Four pillars, 120 a year, hang the motor plate of a granulator's belt drive under its drive plate, inside a closed cabinet. The drive plate's underside and the motor plate's top are 178.7 mm apart, and the drive plate is part of a welded stainless frame; the lower plate, 12.7 mm thick, has slots 11 mm wide with 20 mm of travel for tensioning the belt, and is held by an M10 × 35 bolt with a 2 mm washer from below, while at two of the pillars an M8 jack screw presses on the side, 14 mm above the plate. Together they take a belt pull of 955 N across their length, twice the working pull, and must keep the pulleys in line.

Belt pull bends these pillars, so stiffness sets the diameter. Each takes 955 / 4 = 239 N at 179 mm, or 43 N m. In a 30 mm bar that is 16 MPa, and the end moves about 0.06 mm. A 20 mm bar would also hold, but would move five times as far, 0.3 mm.

Solid round bar of 304 suits the welded frame and needs only sawing, facing to 178.7 mm and one tapped hole. Saw cuts alone can be a few tenths of a millimetre out in length and squareness, which would tilt the motor plate and its pulley. So both ends are faced in the lathe, the four pillars are kept within 0.1 mm of one length, and they are welded on with the motor plate bolted to them. The 30 mm end face also leaves 9.5 mm of land on each side of the 11 mm slot, so the motor plate is clamped on metal wherever it is slid.

The M10 thread is 26 mm deep. The bolt enters 35 − 2 − 12.7 = 20.3 mm, two diameters, and can't bottom. Round the thread 10 mm of wall remains, which backs the jack screw. The upper end, where bending is greatest, is welded to the drive plate and stays solid.

CAD program (OpenSCAD, mm):

```openscad
// Motor pillar.

$fn = 96;

SKIN = 1.9;
PLATE_13 = 12.7;
DECK_Z = 820;
PLATE_TOP = DECK_Z - SKIN;
PLATE_UNDER = PLATE_TOP - PLATE_13;
MOTOR_Z = 614;
PILLAR_D = 30;
MOTOR_PLATE_TOP = MOTOR_Z + PLATE_13;
PILLAR_THREAD = 26;
eps = 0.01;

// Hole going up from the bottom face
module drill(d, depth) {
    translate([0, 0, -eps])
        cylinder(d = d, h = depth + eps);
}

difference() {
    cylinder(d = PILLAR_D, h = PLATE_UNDER - MOTOR_PLATE_TOP);
    drill(10, PILLAR_THREAD);  // M10
    drill(8.5, PILLAR_THREAD + 5);
}
```
